This is the forearm of an 80 kg palletizing robot, 300 a year. All positions are from the elbow's axis and the arm's middle plane. The elbow has two 32010 tapered bearings, outer faces 69 mm each side, between ears 146 mm apart. The wrist pivot lies 1,040 mm ahead, on two 32006 bearings with outer faces at 56 mm, between ears 120 apart.

At the tail, 330 mm behind, a drive rod's eye, 46 wide and 88 across, sits on a 30 mm pin. Its 35 mm tube hangs down and leans up to 65° toward the elbow. It pushes with 28 kN, while a buffer 68 x 40 mm may press on the belly 236 mm ahead with 21.5 kN. As the arms open, another of that size may press under the tail, about 200 mm behind the elbow, with some 20 kN. Two caps hold the rod's pin in the tail, each with a 42 mm sleeve and six M8 screws on a 70 mm circle. Five cables and hoses enter from below near the elbow and leave on the right before the wrist. Weight counts, as the shoulder motors carry it.

The forearm is a long beam that the motors must carry, so I make it a hollow aluminium casting, A356, sand-cast on its side with a core. The walls are about 9 mm at the sides and 9 to 14 above and below, and the cables run inside.

Bending is greatest at the elbow, up to 330 mm times the rod's push across the arm, about 4,000 N m. Ahead of it the box is 108 mm wide and still about 150 high at 235 mm. Its section modulus there is near 190 cm³, so even the elbow's full moment would give only about 21 MPa. From there it tapers to the wrist. The belly under each of the two buffers is stressed more, locally, and should be tested at both places.

The bearings' seats are bored into round bosses at elbow and nose. The tail is a fork with a 52 mm slot for the 46 mm eye. The slot's end wall is raked, from 70 mm ahead of the pin above to 102 at its lower lip, so that the leaning tube passes, with about 5 mm to spare at 65°. The lines enter by a 50 x 38 mm hole and leave by one of 40 x 32.

The model, in build123d:

```python
"""Forearm."""

import math
from collections import defaultdict
from functools import cache
from typing import NamedTuple
from build123d import *

FOREARM = 1040
TAIL = 330
UP = (0, 0, 1)
LEFT = (0, 1, 0)
RIGHT = (0, -1, 0)
FORE = (1, 0, 0)
BACK = Vector(-TAIL, 0, 0)
DRAFT = 1.2
LEAD = 0.5
TIGHT = 0.04
PITCH = {3: 0.5, 4: 0.7, 5: 0.8, 6: 1, 8: 1.25, 10: 1.5, 12: 1.75, 16: 2, 20: 1.5}  # M20 is a fine thread
REAMED = 0.2


class Holes(NamedTuple):
    """A pattern of holes, entering the xy plane of place from its +z side."""
    place: Location
    spots: list
    d: float
    deep: float
    kind: str = "drill"  # drill, ream, tap or countersink
    through: bool = True
    sink: tuple = (0, 0)  # counterbore: across, deep
    point: float = 0  # the cone that the drill leaves, over its diameter


class Seat(NamedTuple):
    """A machined face, and the bores under it."""
    place: Location
    face: float  # across; 0 if the face stays as it is
    steps: list  # (across, deep), each deeper than the one before
    cored: float = 0


def at(point, way=UP, turn=0):
    """A place whose z points along way, and whose x points forward where it can."""
    way = Vector(way).normalized()
    ahead = Vector(LEFT) if abs(way.Y) < 1e-9 and abs(way.X) > 1e-9 else Vector(FORE) - way * way.X
    return Location(Plane(point, x_dir=ahead, z_dir=way)) * Rot(0, 0, turn)


def beside(point, y, way=None, turn=0):
    """A place on the pivot through point, y to the left, looking outward."""
    return at(Vector(point) + (0, y, 0), way or (LEFT if y > 0 else RIGHT), turn)


def polar(r, angle, centre=(0, 0)):
    return (centre[0] + r * math.cos(math.radians(angle)), centre[1] + r * math.sin(math.radians(angle)))


def ring(r, count, start=0):
    return [polar(r, start + 360 * k / count) for k in range(count)]


def tapped(place, spots, size, deep, through=False):
    return Holes(place, spots, size, deep, "tap", through)


def outline(*points):
    """A face through corners (u, v), or (u, v, radius) where one is rounded."""
    stops = []
    for before, here, after in zip(points[-1:] + points[:-1], points, points[1:] + points[:1]):
        p = Vector(*here[:2])
        a, b = (Vector(*before[:2]) - p).normalized(), (Vector(*after[:2]) - p).normalized()
        r, half = sum(here[2:]), math.radians(a.get_angle(b)) / 2
        stops.append([p + a * (r / math.tan(half)), p + (a + b).normalized() * (r / math.sin(half) - r), p + b * (r / math.tan(half))] if r else [p])
    return joined(stops)


def belt(*wheels):
    """A face inside a belt that runs anticlockwise round wheels (u, v, radius); a negative radius is a hollow, 0 a corner."""
    normals = []
    for (x0, y0, r0), (x1, y1, r1) in zip(wheels, wheels[1:] + wheels[:1]):
        normals.append(math.degrees(math.atan2(y1 - y0, x1 - x0) - math.acos((r0 - r1) / math.hypot(x1 - x0, y1 - y0))))
    stops = []
    for (x, y, r), a, b in zip(wheels, normals[-1:] + normals[:-1], normals):
        sweep = (b - a) % 360 if r > 0 else -((a - b) % 360)
        stops.append([Vector(*polar(r, a + sweep * k / 2, (x, y))) for k in range(3 if r else 1)])
    return joined(stops)


def joined(stops):
    """A face through stops, each a point or the three points of an arc."""
    points, edges = [p for stop in stops for p in stop], []
    if sum(a.cross(b).Z for a, b in zip(points, points[1:] + points[:1])) < 0:
        stops = [stop[::-1] for stop in stops[::-1]]
    for here, after in zip(stops, stops[1:] + stops[:1]):
        edges += [Edge.make_three_point_arc(*here)] if len(here) == 3 else []
        edges += [Edge.make_line(here[-1], after[0])] if (here[-1] - after[0]).length > 1e-6 else []
    return Face(Wire(edges))


def disc(r, centre=(0, 0)):
    return Face(Wire.make_circle(r)).moved(Pos(*centre))


def panel(u0, u1, v0, v1, r=0):
    return outline((u0, v0, r), (u1, v0, r), (u1, v1, r), (u0, v1, r))


def prism(sketch, axis, start, end, draft=0, edge=(0, 0)):
    """The sketch drawn along an axis (x: it shows y, z; y: x, z; z: x, y), narrowing by draft, its two rims rounded by edge."""
    way = -1 if axis == "y" else 1
    high = abs(end - start)
    solid = Solid.extrude_taper(sketch, (0, 0, high), draft) if draft else Solid.extrude(sketch, (0, 0, high))
    for r, end_face in zip(edge, (0, -1)):
        solid = solid.fillet(r, solid.edges().group_by(Axis.Z)[end_face]) if r else solid
    solid = solid if way * (end - start) > 0 else solid.mirror(Plane.XY)
    return solid.moved(Location({"x": Plane.YZ, "y": Plane.XZ, "z": Plane.XY}[axis].offset(way * start)))


def parted(sketch, axis, low, parting, high, edge=0):
    """A prism with draft to both sides of its parting."""
    return prism(sketch, axis, parting, low, DRAFT, (0, edge)).fuse(prism(sketch, axis, parting, high, DRAFT, (0, edge)))


def pad(sketch, axis, start, end, draft=0, edge=(0, 0), place=Location()):
    add(prism(sketch, axis, start, end, draft, edge).moved(place))


def cut(sketch, axis, start, end, draft=0, place=Location()):
    add(prism(sketch, axis, start, end, draft).moved(place), mode=Mode.SUBTRACT)


def chamfered(profile):
    """The corners (r, z) of a turned profile whose points may carry a chamfer as a third number."""
    points = []
    for before, here, after in zip(profile[-1:] + profile[:-1], profile, profile[1:] + profile[:1]):
        for other in (before, after) if len(here) > 2 else ():
            share = here[2] / math.dist(here[:2], other[:2])
            points.append((here[0] + (other[0] - here[0]) * share, here[1] + (other[1] - here[1]) * share))
        points += [here] if len(here) == 2 else []
    return points


def spun(profile):
    return Solid.revolve(Face(Wire.make_polygon([(r, 0, z) for r, z in chamfered(profile)])), 360, Axis.Z)


def turn(profile, place=Location(), mode=Mode.ADD):
    add(spun(profile).moved(place), mode=mode)


def stairs(steps, lead=0):
    """The profile of a stepped hole under z = 0."""
    profile, top = [(0, 0)], 0
    for across, deep in steps:
        profile += [(across / 2 + lead, 0), (across / 2, -lead)] if lead and not top else [(across / 2, -top)]
        profile.append((across / 2, -deep))
        top = deep
    return profile + [(0, -top)]


def drill(*patterns):
    for h in patterns:
        steps = [h.sink] * bool(h.sink[0]) + [(h.d, h.deep)]
        if h.kind == "tap" and not h.through:
            steps.append((h.d - PITCH[h.d], h.deep + 2 * PITCH[h.d]))
        if h.kind == "ream" and not h.through and not h.point:
            steps.append((h.d - REAMED, h.deep + 1))
        profile = stairs([(h.d, h.deep)], (h.sink[0] - h.d) / 2) if h.kind == "countersink" else stairs(steps)
        hole = spun([*profile[:-1], (0, profile[-1][1] - h.point * steps[-1][0])])
        add([hole.moved(h.place * Pos(*spot)) for spot in h.spots], mode=Mode.SUBTRACT)


def bore(*seats):
    for seat in seats:
        if seat.steps:
            turn(stairs(seat.steps, LEAD), seat.place, Mode.SUBTRACT)


def creases(shape, where=lambda point: True, hollow=False):
    """The sharp outside edges of a shape, or its inside corners."""
    meet = defaultdict(list)
    for face in shape.faces():
        for edge in face.edges():
            meet[edge].append(face)
    found = []
    for edge, faces in meet.items():
        middle = edge @ 0.5
        if len(faces) == 2 and where(middle):
            a, b = (face.normal_at(middle) for face in faces)
            if a.get_angle(b) > 25 and shape.is_inside(middle + (a - b).normalized() * 0.2) == hollow:
                found.append(edge)
    return found


B32006 = (30, 55, 17)
B32010 = (50, 80, 20)


class Cap(NamedTuple):
    """A cap whose sleeve carries the pin and preloads the bearing's cone; z = 0 on its ear."""
    d: float
    thick: float
    sleeve: float
    long: float
    pin: float
    socket: float  # how deep the pin's bore is
    ring: list
    screw: int
    jacks: list = []  # tapped holes for pushing it off


FORK_GAP, FORK_FACE, EYE_Y = 26, 47, 23  # half widths at both ends of the drive rod
ELBOW_Y = 70
NOSE_Y = 57
GREASE_RING, SHIM = 0.3, 0.5  # between each cone and its cap; the shim is chosen for the preload
PACK = GREASE_RING + SHIM
ROD_CAP = Cap(88, 6, 42, FORK_FACE - EYE_Y + 1 - PACK, B32006[0], 21, ring(35, 6, 30), 8, ring(35, 2))


def ear_seats(point, face, gap, cap):
    seats = [Seat(beside(point, side * face), cap.d, [(cap.sleeve, face - gap)]) for side in (-1, 1)]
    return seats, [tapped(seat.place, cap.ring, cap.screw, face - gap, True) if face - gap < 22 else tapped(seat.place, cap.ring, cap.screw, 16) for seat in seats]


TAIL_R, NOSE_R, FOREARM_EDGE, FOREARM_WALL = 46, 50, 6, 9
FOREARM_SIDE = [(-TAIL, 0, TAIL_R), (-195, -220, -200), (0, 12, 76), (235, -424, -400), (FOREARM, 0, NOSE_R), (160, -767, 900), (50, -252, 378), (-360, 346, -300)]
FOREARM_PLAN = [(-400, 45), (-230, 45, 500), (-80, 54, 500), (330, 54, 3000), (1100, 43)]  # x, half width
FOREARM_ROOM = [(-225, -10, 8), (-140, -12, 150), (-58, -38, 6), (-58, 30, 20), (58, 30, 20), (50, -42, 6), (200, -12, 300), (988, -38, 10), (988, 44, 10), (200, 123, 800), (-10, 114, 300), (-225, 58, 8)]
ELBOW_BOSS_R, NOSE_BOSS_R = 56, 47
TAIL_LIP = -TAIL + 112  # the slot's wall is raked toward here, to clear the drive tube as the arms fold
TAIL_SLOT = [(-TAIL - 70, -90), (TAIL_LIP, -90), (TAIL_LIP, -30), (-TAIL + 70, 0, 30), (-TAIL + 70, 90), (-TAIL - 70, 90)]
BELLY_HOLE = (58, 108, 19)  # from x, to x, half width of the cables' way in
SIDE_HOLE_AT, SIDE_HOLE, SIDE_RIM = (888, 6), (40, 32), 6
TOP_PADS, TOP_PAD = [(130, 133), (390, 118)], (46, 20)
FOREARM_ELBOW = [Seat(beside((0, 0, 0), side * ELBOW_Y), 2 * ELBOW_BOSS_R, [(B32010[1] - TIGHT, B32010[2] + 1), (B32010[1] - 10, ELBOW_Y + 1)]) for side in (-1, 1)]
FOREARM_NOSE = [Seat(beside((FOREARM, 0, 0), side * NOSE_Y), 2 * NOSE_BOSS_R, [(B32006[1] - TIGHT, B32006[2] + 1), (B32006[1] - 7, NOSE_Y + 1)]) for side in (-1, 1)]
FOREARM_EARS, FOREARM_EAR_TAPS = ear_seats(BACK, FORK_FACE, FORK_GAP, ROD_CAP)


def forearm_plan(wall=0):
    return outline(*[(x, wall - y, *r) for x, y, *r in FOREARM_PLAN], *[(x, y - wall, *r) for x, y, *r in FOREARM_PLAN[::-1]])


def side_hole(rim=0):
    return panel(-SIDE_HOLE[0] / 2 - rim, SIDE_HOLE[0] / 2 + rim, -SIDE_HOLE[1] / 2 - rim, SIDE_HOLE[1] / 2 + rim, 3 + rim / 2).moved(Pos(*SIDE_HOLE_AT))


@cache
def forearm_room():
    with BuildPart() as room:
        pad(outline(*FOREARM_ROOM), "y", -ELBOW_Y, ELBOW_Y)
        add(prism(forearm_plan(FOREARM_WALL), "z", -200, 200), mode=Mode.INTERSECT)
        fillet(creases(room.part), 4)
        add(prism(disc(ELBOW_BOSS_R - 2), "y", -ELBOW_Y, ELBOW_Y), mode=Mode.SUBTRACT)
    return room.part


@cache
def forearm_skin():
    with BuildPart() as arm:
        add(parted(belt(*FOREARM_SIDE), "y", -ELBOW_Y, 0, ELBOW_Y))
        add(prism(forearm_plan(), "z", -200, 200), mode=Mode.INTERSECT)
        fillet(creases(arm.part), FOREARM_EDGE)
        add(parted(disc(ELBOW_BOSS_R), "y", -ELBOW_Y, 0, ELBOW_Y))
        add(parted(disc(NOSE_BOSS_R, (FOREARM, 0)), "y", -NOSE_Y, 0, NOSE_Y))
        pad(disc(ROD_CAP.d / 2 - 2, (-TAIL, 0)), "y", -FORK_FACE, FORK_FACE)
        pad(side_hole(SIDE_RIM), "y", -39, -50, DRAFT)
        for x, z in TOP_PADS:
            add(parted(panel(x - TOP_PAD[0] / 2, x + TOP_PAD[0] / 2, z - 8, z + 3, 2), "y", -TOP_PAD[1] / 2, 0, TOP_PAD[1] / 2))
    return arm.part


@cache
def forearm_casting():
    with BuildPart() as arm:
        add(forearm_skin())
        add(forearm_room(), mode=Mode.SUBTRACT)
        cut(outline(*TAIL_SLOT), "y", -FORK_GAP, FORK_GAP)
        cut(panel(*BELLY_HOLE[:2], -BELLY_HOLE[2], BELLY_HOLE[2], 5), "z", -90, 0)
        cut(side_hole(), "y", 0, -ELBOW_Y)
    return arm.part


with BuildPart() as arm:
    add(forearm_casting())
    bore(*FOREARM_ELBOW, *FOREARM_NOSE, *FOREARM_EARS)
    drill(*FOREARM_EAR_TAPS)

result = arm.part
```
